A forklift's carriage has two fork bars, joined by two of these parts, which run beside the mast's rails. Datum: the bars' back face and the lower bar's bottom edge.

The bars are 135 high, from 0 and from 373. Fork hooks slide along them, 22 behind the back face, up to 18 above the bottom edge and from 489 upward.

The rail's middle is 160 back; it guides 79.7 mm rollers on welded stubs (25 root) and pads on M10 screws. A chain lug, 25 thick with its underside at 144, pulls up 240 back with 6.4 kN. A cable clamp's M6 screw goes 240 back, 179 up.

The part's ends are the carriage's stops: they travel 1,450 between mast faces 1,955 apart. At the bottom, that face is 9 above the datum edge.

The load is 1,000 kg, 665 ahead of the datum.

The stops give the height: 1,955 - 1,450 = 505 mm, starting 9 above the datum.

The load tips the carriage with about 10 kN m, and only the rollers resist it. I put them as far apart as the plate allows, 54 and 469 up, so each takes about 12 kN. The pads sit between them. Between the bars, where the plate is 205 deep and 25 thick, half the moment gives about 30 MPa.

The front corners are cut back to 27 behind the bars, so that the fork hooks slide past with 5 mm to spare. At the rear a lobe reaches out to 260, so the chain lug is welded along its full depth instead of hanging from a corner.

It is S355, laser cut, then drilled for the stubs and tapped for pads and clamp. The edges are broken and the plate is coated with the carriage.

CAD program (FreeCAD, mm):

```python
"""Side plate. Its front corners are cut back, so that the forks' hooks slide past.

x runs back and y up; the brief's datum lies at x = 90, y = 276.
"""

import math

import FreeCAD as App
import Part
from FreeCAD import Vector

THICK = 25
MAST_Y = 195
RAIL_D = 110
RAIL_FOOT = 200
RAIL_Y = MAST_Y + RAIL_D / 2
RAIL_REAR = MAST_Y + RAIL_D
LOWERED = 85
LIFT_Y = 390
CHAIN_R = 60
BAR_Y = 65
BAR_Z = 276
OVER_BARS = 508
BAR_T = 25
LIP_H = 19
BAR_REAR = BAR_Y + BAR_T
HOOK_REAR = 112
BAR_TOP = BAR_Z + OVER_BARS
SIDE_PLATE_TOP = 790
CARRIAGE_LUG_Z = 420
CARRIAGE_ROLLER_Z, CARRIAGE_PAD_Z = (330, 745), (415, 640)
CARRIAGE_CLIP = (LIFT_Y - CHAIN_R, CARRIAGE_LUG_Z + 35)


def outline(points):
    """A closed outline; a third number rounds that corner."""
    corners = [Vector(p[0], p[1], 0) for p in points]
    arcs, ends = [], []
    for i, p in enumerate(points):
        corner = corners[i]
        if len(p) < 3:
            arcs.append(None)
            ends.append((corner, corner))
            continue
        radius = p[2]
        u = (corners[i - 1] - corner).normalize()
        v = (corners[(i + 1) % len(corners)] - corner).normalize()
        half = u.getAngle(v) / 2
        setback = radius / math.tan(half)
        start, end = corner + u * setback, corner + v * setback
        middle = corner + (u + v).normalize() * (radius / math.sin(half) - radius)
        arcs.append(Part.Arc(start, middle, end).toShape())
        ends.append((start, end))
    edges = []
    for i, arc in enumerate(arcs):
        edges.append(Part.LineSegment(ends[i - 1][1], ends[i][0]).toShape())
        if arc:
            edges.append(arc)
    return Part.Face(Part.Wire(edges))


def holes(d, places):
    """Cutters for through holes along z about each place."""
    return [Part.makeCylinder(d / 2, THICK + 2, Vector(x, y, -1)) for x, y in places]


front, rear, lug, foot = BAR_REAR, RAIL_REAR - 10, LIFT_Y - CHAIN_R + 20, RAIL_FOOT + LOWERED
edge = [(rear, foot, 10), (lug, CARRIAGE_LUG_Z - 30, 10), (lug, CARRIAGE_LUG_Z + 50, 10), (rear, CARRIAGE_LUG_Z + 100, 20), (rear, SIDE_PLATE_TOP, 10)]
relief, low, high = HOOK_REAR + 5, BAR_Z + LIP_H + 5, BAR_TOP - LIP_H - 5
part = outline([(front, low), (relief, low, 5), (relief + 15, foot), *edge, (relief + 20, SIDE_PLATE_TOP), (relief, high, 5), (front, high)]).extrude(Vector(0, 0, THICK))
part = part.cut(
    holes(25, [(RAIL_Y, z) for z in CARRIAGE_ROLLER_Z])
    + holes(10, [(RAIL_Y, z) for z in CARRIAGE_PAD_Z])
    + holes(6, [CARRIAGE_CLIP])
)

result = part
Part.show(result)
```
